A gear motor drives a pump's cam through this shaft at 4 to 5 rpm. Heights count from the motor's mounting face, positive toward the cam.

- Cam seat: 5 mm diameter, with a flat 10 mm long and 4.5 mm across; tip at +14.9 mm
- Upper bush: brass, 7.0 mm bore, -2.1 to +0.9 mm, lowered over the cam end
- Lower bush: bronze, bore about 3.95 mm, -12.6 to -10.5 mm; its top face takes inward thrust
- Gear: soft sintered steel, 5.96 mm bore, -5.9 to -2.4 mm, fitted from the lower end
- A neighbouring wheel's tips pass 3.2 mm from the axis, between -10.0 and -6.5 mm
- Loads: 50 N across at +9 mm, 20 N inward, 0.3 N m; about twice that torque when blocked
- Greased inside the motor, exposed at the cam
- 300,000 a year

Cam, gear and bushes each sit on a diameter of their own, so the shaft is a row of steps turned from free-cutting bar. Both journals and the gear seat are cut in one chucking, which keeps them in line. Nickel plating protects the exposed end.

On the 5 mm end the side load acts 5.8 mm above the step: 50 × 5.8 = 290 N mm, or 24 MPa. A 0.3 mm fillet eases the corner. Torsion adds 12 MPa at 0.3 N m.

The 6.95 mm journal runs in the upper bush with 0.05 mm play, and its 0.4 mm chamfer guides the bush on. Its lower shoulder stops the gear, which grips a straight knurl 6.0 mm over the crests.

Below the gear the neck is 5.6 mm. It lets the gear pass freely and clears the neighbouring wheel by 0.4 mm. Where it steps down to the 3.9 mm tail, its shoulder rests on the lower bush and takes the 20 N at about 1.6 MPa.

The model, in CadQuery:

```python
"""Output shaft. z = 0 is its lower end, 12.4 mm below the mounting face.

PLATE_Z, DECK_Z, TAIL_Z, STEP_Z and SHAFT_TOP count from the motor's underside, 24.6 mm below that face.
"""

import cadquery as cq

SHEET = 1.0
PLATE_Z = 12.0
DECK_Z = PLATE_Z + SHEET
SHAFT_TOP = 39.5
END_D, STEP_Z, STEP_FILLET = 5.0, 27.8, 0.3
FLAT_DEPTH, FLAT_L = 0.5, 10.0  # it drives the pump's cam
JOURNAL_D, RUNNING_PLAY = 7.0, 0.05
KNURL_D, NECK_D, TAIL_D, TAIL_Z = 6.0, 5.6, 4.0, PLATE_Z + 0.2
SEAT_H = 1.1
TAIL_PLAY = 0.1  # the lower bush closes by about half of this when it is pressed in
WHEEL_Z = [(1.7, 3.3), (8.0, 9.4), (5.2, 7.6), (1.6, 4.8), (5.7, 9.2)]
SHAFT_STEPS = [  # diameter, and the height at which it ends, from the tail up
    (TAIL_D - TAIL_PLAY, DECK_Z + SEAT_H - TAIL_Z),
    (NECK_D, DECK_Z + WHEEL_Z[4][0] - TAIL_Z),
    (KNURL_D, DECK_Z + WHEEL_Z[4][1] - TAIL_Z),
    (JOURNAL_D - RUNNING_PLAY, STEP_Z - TAIL_Z),
    (END_D, SHAFT_TOP - TAIL_Z),
]
TIP_CHAMFER, TAIL_CHAMFER, KNURL_CHAMFER = 0.4, 0.2, 0.15


def rim(body, d, end):
    """The highest (">Z") or lowest ("<Z") circular edge of diameter d."""
    return body.edges("%CIRCLE").filter(lambda e: abs(e.radius() - d / 2) < 1e-6).edges(end)


shaft = cq.Workplane("XY")
low = 0
for d, high in SHAFT_STEPS:
    shaft = shaft.union(cq.Workplane("XY", origin=(0, 0, low)).circle(d / 2).extrude(high - low))
    low = high

shaft = shaft.faces(">Z").edges().chamfer(TIP_CHAMFER)
shaft = rim(shaft, JOURNAL_D - RUNNING_PLAY, ">Z").chamfer(TIP_CHAMFER)
shaft = shaft.faces("<Z").edges().chamfer(TAIL_CHAMFER)
shaft = rim(shaft, KNURL_D, "<Z").chamfer(KNURL_CHAMFER)
shaft = rim(shaft, END_D, "<Z").fillet(STEP_FILLET)

flat = cq.Workplane("XY", origin=(0, END_D / 2, low - FLAT_L)).box(
    END_D, 2 * FLAT_DEPTH, FLAT_L, centered=(True, True, False)
)
result = shaft.cut(flat)
```
